- Carries a planetary gearhead on its machine. Output: 4.9 N m, with 200 N across and 100 N along the shaft, 25.5 mm before the mounting face.
- Depths run back from that face; angles are seen from behind, top at 90°.
- Machine: four M5 screws on a 70 mm circle, at the corners of a 60 mm square.
- Front bearing boss: 36 mm across, seated at 4 mm; three M2.5 screws on a 29 mm circle at 90°, 210°, 330°. Behind it a 24 mm spacer ends at 5.5 mm.
- Rear bearing: 24 mm across, 12 to 18 mm, with 1.7 mm of washer and shim before it. A 15 mm sleeve turns between the bearings.
- Ring gear: 52 mm across, 18 to 34.7 mm; three M3 x 20 screws from the front on a 46 mm circle at 30°, 150°, 270°; 3 mm dowel at 90°. It must be centred before its front passes 27 mm.
- Motor: 60 mm square flange at 35 mm; four M4 screws on the 70 mm circle.
- 4,000 a year.

Four thousand a year pays for a die, and a cored A380 casting keeps the weight down. It parts at the rear face, so the sides lean 0.5° and the chamber and pockets draw rearward.

Gear and rear bearing must share an axis, so their 52 and 24 mm seats are turned in one chucking. The ring's seat runs from 18 to 29 mm and catches the ring before its teeth reach the planets. Behind it the chamber opens to a 54.5 mm square, which leaves walls of about 2.75 mm.

Solid metal between face and ring would be thick and slow to cool. Four pockets therefore reach to 4.2 mm from the face, parted by 2.2 mm ribs that run to the ring's screws and dowel.

The ring screws' heads seat at 3.8 mm, so 3 mm heads stay clear of the machine's plate. In each corner an M5 thread 10 mm deep and an M4 thread 12 mm deep share one axis, with 3.9 mm of metal left between the cored M5 hole and the M4 drill's point.

The model, in CadQuery:

```python
"""Gear housing."""

import math
import cadquery as cq

FRAME = 60
CORNER_R = 4
HOUSING_L = 35
LEAD_IN = 0.3  # chamfer of the turned seats and of the M2.5, M4 and dowel holes
STOCK = 0.4  # on machined faces
SKIN_DRAFT = 0.5  # of the housing's sides
CORE_DRAFT = 2
POCKET_DRAFT = 2.5
SEAT_DRAFT = 3
PIN_DRAFT = 4
CORE_PIN_TIP = 2.6
CAST_R = 0.5
TAP_DRILL = {2.5: 2.05, 3: 2.5, 4: 3.3, 5: 4.2}
CLEARANCE = {2.5: 2.9, 3: 3.4, 4: 4.5}
POINT = 0.5 / math.tan(math.radians(59))  # a drill's point, in diameters
OUTPUT_BEARING = (12, 24, 6, 15.8)  # 6901
PRELOAD_SHIM = (17, 23.9, 0.5)
WAVE_HIGH = 1.2  # 2.06 when free
MOUNT_CIRCLE = 70
MOUNT_M, MOUNT_TAP, MOUNT_DRILL, MOUNT_MOUTH = 5, 10, 12.5, 6.2
CORNERS = (45, 135, 225, 315)
RECESS_D, RECESS_DEEP = 54, 0.5
BOSS_SEAT_AT, NEST_AT = 4, 5.5  # floors under the pilot boss and the outer spacer
WEB_BORE = 20.5  # between the output bearings
RING_AT = 18
RING_SEAT_END = 29  # the seat guides the ring before its teeth meet the planets
CHAMBER, CORNER_BOSS_R = 54.5, 4  # square room round the ring gear
HUB_R, POCKET_FLOOR = 14.3, 4.2  # cored pockets behind the face
PLINTH_D, PLINTH_TO = 40.5, 6.5  # backs the seat of the pilot boss
RIB_W, RIB_BOSS_R, HUB_BOSS_R = 2.2, 3.5, 2.5
CORED = ((3.9, 16), (3.2, 13.5))  # corner holes as cast, front and rear: mouth and depth
MOTOR_M = 4
MOTOR_TAP = 12
MOTOR_DRILL = 14.5
RING_SCREW_CIRCLE, RING_SCREWS = 46, (30, 150, 270)
RING_M = 3
RING_HEAD_D = 6
RING_HEAD_AT = 3.8
DOWEL_D = 3
DOWEL_DEEP = 5
DOWEL_ANGLE = 90
DOWEL_ROOM = 1.5
M6_UNDER = 0.02  # of a P7 hole that grips an m6 pin
PILOT_D = 36
BOSS_SCREW_CIRCLE, BOSS_SCREWS = 29, (90, 210, 330)
BOSS_M = 2.5
BOSS_TAP, BOSS_DRILL = 7.5, 9.5  # in the housing
RING_D = 52
REAR_BEARING_AT = RING_AT - OUTPUT_BEARING[2]
REAR_SHOULDER_AT = REAR_BEARING_AT - WAVE_HIGH - PRELOAD_SHIM[2]


def polar(radius, angle):
    return radius * math.cos(math.radians(angle)), radius * math.sin(math.radians(angle))


def slope(angle):
    return math.tan(math.radians(angle))


def turn(angle):
    return cq.Location((0, 0, 0), (0, 0, 1), angle)


def circle_of(diameter, angles, z=0):
    """Places on a bolt circle, each with its x outward."""
    return [cq.Location((*polar(diameter / 2, a), z)) * turn(a) for a in angles]


def turned(points):
    """A solid turned about Z, from (diameter, z) corners."""
    return cq.Workplane("XZ").polyline([(d / 2, z) for d, z in points]).close().revolve(360, (0, 0, 0), (0, 1, 0))


def copies(tool, places):
    """The tool at each of the places."""
    shape = tool.val()
    return cq.Workplane(obj=cq.Compound.makeCompound([shape.moved(place) for place in places]))


def drafted(outline, z_from, z_to, angle):
    """The outline drawn from one height to another, its sides leaning in by that angle.

    outline(inset) gives the sketch with its sides moved in.
    """
    def wires(inset, z):
        faces = sorted(outline(inset), key=lambda face: math.atan2(face.Center().y, face.Center().x))
        return [face.outerWire().moved(cq.Location((0, 0, z))) for face in faces]

    ends = zip(wires(0, z_from), wires(abs(z_to - z_from) * slope(angle), z_to))
    return cq.Workplane(obj=cq.Compound.makeCompound([cq.Solid.makeLoft(list(pair), True) for pair in ends]))


def widened(diameter, depth, angle):
    return diameter + 2 * depth * slope(angle)


def tapped_hole(size, thread, drilled, mouth=None, way=1):
    """A blind tapped hole with its countersink; the mouth is on z = 0 and it runs up (1) or down (-1)."""
    drill, mouth = TAP_DRILL[size], mouth or size + 2 * LEAD_IN
    corners = [(0, 0), (mouth, 0), (size, (mouth - size) / 2), (size, thread), (drill, thread), (drill, drilled), (0, drilled + POINT * drill)]
    return turned([(d, way * z) for d, z in corners])


def screw_hole(size, head_d, head_to, through):
    """A counterbored clearance hole that runs up from z = 0."""
    shank = CLEARANCE[size]
    return turned([(0, 0), (head_d, 0), (head_d, head_to), (shank, head_to), (shank, through), (0, through)])


def pin_hole(diameter, deep, room):
    """A blind hole for a dowel, with its countersink; it runs up from z = 0, and narrower for the room under the pin."""
    drill = round(diameter - 0.1, 1)
    return turned([(0, 0), (diameter + 2 * LEAD_IN, 0), (diameter, LEAD_IN), (diameter, deep), (drill, deep), (drill, deep + room),
                   (0, deep + room + POINT * drill)])


def frame_outline(inset):
    side = FRAME - 2 * inset
    return cq.Sketch().rect(side, side).vertices().fillet(CORNER_R - inset)


def cored_screw_hole(mouth, head_d, head_to, end):
    """A counterbored M3 hole as cast; its pin comes from the head's side."""
    head = head_d - STOCK
    return core_pin((head, mouth), (widened(head, mouth - head_to, 6), head_to - STOCK), (CLEARANCE[3] - 0.1, head_to - STOCK), (CORE_PIN_TIP, end))


def chamber_outline(side, boss_r, inset):
    return (
        cq.Sketch()
        .rect(side - 2 * inset, side - 2 * inset)
        .push(circle_of(MOUNT_CIRCLE, CORNERS))
        .circle(boss_r + inset, mode="s")
        .reset()
        .vertices()
        .fillet(1.5 - inset)
    )


def pocket_outlines(side, boss_r, inset):
    """Four cored pockets round the hub, between the ribs that carry the ring screws and the dowel."""
    ribs = (*RING_SCREWS, DOWEL_ANGLE)
    ties = [cq.Location((*polar(RING_SCREW_CIRCLE / 2, a), 0)) * turn(90 * round(a / 90)) for a in ribs]  # tied to the nearest wall
    return (
        cq.Sketch()
        .rect(side - 2 * inset, side - 2 * inset)
        .push([turn(RING_SCREWS[0])])  # the circle starts under a rib
        .circle(HUB_R + inset, mode="s")
        .push(circle_of(MOUNT_CIRCLE, CORNERS))
        .circle(boss_r + inset, mode="s")
        .push(circle_of(RING_SCREW_CIRCLE - HUB_R, ribs))
        .rect(HUB_R, RIB_W + 2 * inset, mode="s")
        .push(ties)
        .circle(RIB_BOSS_R + inset, mode="s")
        .push([tie * cq.Location((HUB_R / 2, 0, 0)) for tie in ties])
        .rect(HUB_R, RIB_BOSS_R + 2 * inset, mode="s")
        .push([place * turn(180) for place in circle_of(BOSS_SCREW_CIRCLE, BOSS_SCREWS)])  # these start inside the hub
        .circle(HUB_BOSS_R + inset, mode="s")
        .reset()
        .vertices()
        .fillet(1.2 - inset)
    )


def core_pin(*corners):
    """A hole with flat ends, from its (diameter, z) corners."""
    return turned([(0, corners[0][1]), *corners, (0, corners[-1][1])])


def cast_gear_housing():
    """The housing as it leaves the die; it parts at the rear face."""
    rear, floor = HOUSING_L + STOCK, RING_AT + STOCK
    seat, bearing, web, pilot = RING_D - 2 * STOCK, OUTPUT_BEARING[1] - 2 * STOCK, WEB_BORE - 2 * STOCK, PILOT_D - 2 * STOCK
    (front_mouth, front_deep), (rear_mouth, rear_deep) = CORED
    chamber = drafted(lambda inset: chamber_outline(CHAMBER, CORNER_BOSS_R, inset), rear, RING_SEAT_END, CORE_DRAFT)
    ring_seat = drafted(lambda inset: chamber_outline(seat, CORNER_BOSS_R + 0.7, inset), RING_SEAT_END, floor, SEAT_DRAFT)
    pockets = drafted(lambda inset: pocket_outlines(seat - 1.4, CORNER_BOSS_R + 1.4, inset), floor, POCKET_FLOOR, POCKET_DRAFT)
    pockets = pockets.faces("<Z").edges().fillet(CAST_R)
    plinth = turned([(0, 0), (widened(PLINTH_D, PLINTH_TO, 10), 0), (PLINTH_D, PLINTH_TO), (0, PLINTH_TO)])
    # face recess, pilot seat and bearing bore
    bore = turned([
        (0, -STOCK), (widened(RECESS_D, STOCK, 15), -STOCK), (widened(RECESS_D, -RECESS_DEEP, 15), RECESS_DEEP), (pilot, RECESS_DEEP),
        (widened(pilot, RECESS_DEEP - BOSS_SEAT_AT, 5), BOSS_SEAT_AT - STOCK), (widened(web, -5, 5), BOSS_SEAT_AT - STOCK), (web, REAR_SHOULDER_AT + STOCK),
        (widened(bearing, -6, PIN_DRAFT), REAR_SHOULDER_AT + STOCK), (bearing, floor), (0, floor)])
    corners = circle_of(MOUNT_CIRCLE, CORNERS)
    return (
        drafted(frame_outline, rear, -STOCK, SKIN_DRAFT)
        .cut(chamber)
        .cut(ring_seat)
        .cut(pockets)
        .union(plinth)
        .cut(bore)
        .cut(copies(core_pin((front_mouth, -STOCK), (CORE_PIN_TIP, front_deep - STOCK)), corners))
        .cut(copies(core_pin((rear_mouth, rear), (CORE_PIN_TIP, rear - rear_deep)), corners))
        .cut(copies(cored_screw_hole(RECESS_DEEP, RING_HEAD_D, RING_HEAD_AT, floor), circle_of(RING_SCREW_CIRCLE, RING_SCREWS)))
    )


bearing = OUTPUT_BEARING[1]
# seats of the pilot boss, the outer spacer, the rear bearing and the ring gear
seats = turned([
    (0, 0), (PILOT_D + 2 * (LEAD_IN + RECESS_DEEP), 0), (PILOT_D, RECESS_DEEP + LEAD_IN), (PILOT_D, BOSS_SEAT_AT),
    (bearing + 2 * LEAD_IN, BOSS_SEAT_AT), (bearing, BOSS_SEAT_AT + LEAD_IN), (bearing, NEST_AT), (WEB_BORE, NEST_AT),
    (WEB_BORE, REAR_SHOULDER_AT), (bearing, REAR_SHOULDER_AT), (bearing, RING_AT - LEAD_IN), (bearing + 2 * LEAD_IN, RING_AT),
    (RING_D, RING_AT), (RING_D, RING_SEAT_END - LEAD_IN), (RING_D + 2 * LEAD_IN, RING_SEAT_END), (0, RING_SEAT_END)])
dowel_hole = pin_hole(DOWEL_D - M6_UNDER, DOWEL_DEEP, DOWEL_ROOM).rotate((0, 0, 0), (1, 0, 0), 180)

housing = (
    cast_gear_housing()
    .intersect(cq.Workplane("XY").box(2 * FRAME, 2 * FRAME, HOUSING_L, centered=(True, True, False)))
    .cut(seats)
    .cut(copies(tapped_hole(MOUNT_M, MOUNT_TAP, MOUNT_DRILL, MOUNT_MOUTH), circle_of(MOUNT_CIRCLE, CORNERS)))
    .cut(copies(tapped_hole(MOTOR_M, MOTOR_TAP, MOTOR_DRILL, way=-1), circle_of(MOUNT_CIRCLE, CORNERS, HOUSING_L)))
    .cut(copies(screw_hole(RING_M, RING_HEAD_D, RING_HEAD_AT, RING_AT), circle_of(RING_SCREW_CIRCLE, RING_SCREWS)))
    .cut(copies(tapped_hole(BOSS_M, BOSS_TAP, BOSS_DRILL), circle_of(BOSS_SCREW_CIRCLE, BOSS_SCREWS, BOSS_SEAT_AT)))
    .cut(copies(dowel_hole, circle_of(RING_SCREW_CIRCLE, [DOWEL_ANGLE], RING_AT)))
)

result = housing
```
